A tyre is wanted for a light indoor robot whose axle runs 21.5 mm above the floor. It goes by hand, without glue, onto a hard plastic hub: from the wheel's middle plane, a band 30.2 mm in diameter reaches 6.2 mm to each side, and beyond it lie lands 28 mm in diameter that end at 7.5 mm on the outer side and 8.5 mm on the inner. The chassis has a cut-out 48.5 mm long round the wheel, and its edge is 10 mm inboard of the middle plane. A wheel carries 2 N in normal running and 21 N when someone leans on the car, and drives with up to 0.04 N m on hard, dusty floors; make 10,000 a year.

The axle's height fixes the diameter at 43 mm. At 18 mm wide, the tyre keeps 1 mm from the chassis.

A solid ring would hardly give under 2 N, so the tyre is hollow, with 2.8 mm walls in natural rubber. Its two beads have a 27 mm bore and grip the 28 mm lands by stretch. The hub's band fills the 12.4 mm between them, so side forces can't push the tyre off. Putting it on stretches a bead over 30.2 mm, 12%, which fingers can do.

Twenty pairs of staggered grooves, 2.3 mm wide and 1.6 mm deep, give dust somewhere to go and leave 1.2 mm of rubber beneath. They run out over the rounded shoulders.

Two plates that part at the tread's middle press it round a loose core. The core is 37.4 mm across, so the bore must stretch by 39% to peel off it. Warm natural rubber does that easily.

The part in FreeCAD (millimetres):

```python
"""Tyre."""

import FreeCAD as App
import Part
from FreeCAD import Vector

WHEEL_D = 43
TYRE_W = 18
TYRE_SHOULDER, TYRE_LIP = 3.2, 1
TYRE_WALL, TYRE_STRETCH = 2.8, 1  # the hollow carcass, and its grip on the hub
GROOVES, GROOVE_W, GROOVE_DEPTH, NOTCH_DEPTH = 20, 2.3, 1.6, 3  # the grooves end in notches in the side walls
GROOVE_LINE = ((0.4, -0.8), (5.5, -2.1), (10, -1.3))  # across and round the tread
HUB_D = 28


def tyre_hollow():
    """The room inside the tyre, between its beads."""
    height = TYRE_W - 2 * TYRE_WALL
    hollow = Part.makeCylinder(WHEEL_D / 2 - TYRE_WALL, height, Vector(0, 0, -height / 2))
    rims = [e for e in hollow.Edges if isinstance(e.Curve, Part.Circle)]
    return hollow.makeFillet(TYRE_WALL / 2, rims)


bore = (HUB_D - TYRE_STRETCH) / 2

# a staggered pair, one to each shoulder
notch_x = WHEEL_D / 2 - NOTCH_DEPTH
ahead = [Vector(notch_x, -(along + GROOVE_W / 2), across) for across, along in GROOVE_LINE]
behind = [Vector(notch_x, -(along - GROOVE_W / 2), across) for across, along in GROOVE_LINE]
outline = Part.Wire([
    Part.Arc(*ahead).toShape(),
    Part.makeLine(ahead[2], behind[2]),
    Part.Arc(*behind).toShape(),
    Part.makeLine(behind[0], ahead[0]),
])
groove = Part.Face(outline).extrude(Vector(2 * NOTCH_DEPTH, 0, 0))
grooves = Part.makeCompound([groove, groove.rotated(Vector(0, 0, 0), Vector(1, 0, 0), 180)])

floor_x = WHEEL_D / 2 - GROOVE_DEPTH
floor = Part.makeBox(floor_x, WHEEL_D / 2, TYRE_W + 1, Vector(0, -WHEEL_D / 4, -(TYRE_W + 1) / 2))
shoulders = [e for e in floor.Edges
             if e.CenterOfMass.x > floor_x - 0.01 and abs(e.CenterOfMass.z) > TYRE_W / 2]
floor = floor.makeFillet(TYRE_SHOULDER, shoulders)
cutter = grooves.cut(floor)

base = Vector(0, 0, -TYRE_W / 2)
tyre = Part.makeCylinder(WHEEL_D / 2, TYRE_W, base).cut(Part.makeCylinder(bore, TYRE_W, base))
shoulders = [e for e in tyre.Edges if isinstance(e.Curve, Part.Circle) and e.Curve.Radius > bore + 0.01]
tyre = tyre.makeFillet(TYRE_SHOULDER, shoulders)
lips = [e for e in tyre.Edges if isinstance(e.Curve, Part.Circle) and abs(e.Curve.Radius - bore) < 0.01]
tyre = tyre.makeFillet(TYRE_LIP, lips)
tyre = tyre.cut(tyre_hollow())
tyre = tyre.cut([cutter.rotated(Vector(0, 0, 0), Vector(0, 0, 1), i * 360 / GROOVES) for i in range(GROOVES)])

result = tyre
Part.show(result)
```
